This front plate gathers the eyes of a robot's camera head: a zoom unit, a thermal camera and two lamps. Measured from the middle of the head's 92 mm wide and 86 mm high mouth, the zoom unit looks out 14 mm to one side through a 46 x 2 mm glass and is held by four M3 threads on a 58 mm circle at 45 degrees. The thermal camera, 19 mm across, sits 25 mm to the other side, with a lamp of the same diameter 25 mm above it and another below. Six M3 threads in the head's rim lie at 40 to each side and at 8 towards the lamps, all 37 above and below, and the head is hosed down; we need 50 a year.

Four optical units must look the same way, so I locate them all in one plate of 6061-T6, milled 8 mm thick.

The zoom unit has a 38 mm opening, with a 48 mm recess, 3 deep, for the glued glass. The thermal camera and the lamps go into 19.1 mm bores, where 0.05 mm all round is enough for glue to seal them. The thermal camera's bore is 8 mm deep and the lamps' are 6, under their recesses, which keeps them in line within 1 degree. Between the glass recess and the thermal camera's bore 5.4 mm of metal remains.

Each lamp sits in a shallow recess, 21.5 mm square and 2 deep. The zoom unit's screw heads are sunk 3 mm and lie flush. The six rim screws are sunk 2 mm and clamp 6 mm of plate. Flange sealant on the head's rim and round the zoom unit's four holes, and threadlocker on all ten screws, keep the hose's water out. The outline follows the head with 8 mm corners and a 1.5 mm chamfer.

The model, in CadQuery:

```python
"""Head bezel."""

import math
import cadquery as cq


def polar(r, angle):
    return r * math.cos(math.radians(angle)), r * math.sin(math.radians(angle))


def circle_of(count, pcd, about=(0, 0)):
    """A bolt circle that straddles its axes."""
    return [(about[0] + u, about[1] + v) for u, v in (polar(pcd / 2, 360 * (k + 0.5) / count) for k in range(count))]


def grid(us, vs):
    return [(u, v) for u in us for v in vs]


def corners(u, v, about=(0, 0)):
    return grid((about[0] - u, about[0] + u), (about[1] - v, about[1] + v))


CLEAR = {2: 2.4, 3: 3.4, 4: 4.5, 5: 5.5, 6: 6.6, 8: 9}
HEAD = {2: 3.8, 3: 5.5, 4: 7, 5: 8.5, 6: 10, 8: 13}
HEAD_W = 92
HEAD_H = 86
HEAD_BOLTS = corners(40, 37) + grid((8,), (-37, 37))
HEAD_LENS, HEAD_EYES, PANE_D, BEZEL_T = (-14, 0), [(25, 0), (25, 25), (25, -25)], 46, 8
ZOOM_BOLTS = circle_of(4, 58, HEAD_LENS)

eye_recesses = (
    cq.Workplane("XY", origin=(0, 0, BEZEL_T - 2))
    .pushPoints(HEAD_EYES[1:])
    .box(21.5, 21.5, 2, centered=(True, True, False))
    .edges("|Z")
    .fillet(5.5)
)

result = (
    cq.Workplane("XY")
    .rect(HEAD_W, HEAD_H)
    .extrude(BEZEL_T)
    .edges("|Z")
    .fillet(8)
    .faces(">Z")
    .edges()
    .chamfer(1.5)
    .faces(">Z")
    .workplane(origin=(0, 0, 0))
    # Through the bezel: the pane's recess, and the zoom block's four screws.
    .pushPoints([HEAD_LENS])
    .cboreHole(38, PANE_D + 2, 3)
    .pushPoints(ZOOM_BOLTS)
    .cboreHole(CLEAR[3], HEAD[3] + 1, 3)
    .pushPoints(HEAD_EYES)
    .hole(19.1)
    .cut(eye_recesses)
    .pushPoints(HEAD_BOLTS)
    .cboreHole(CLEAR[3], HEAD[3] + 1, 2)
)
```
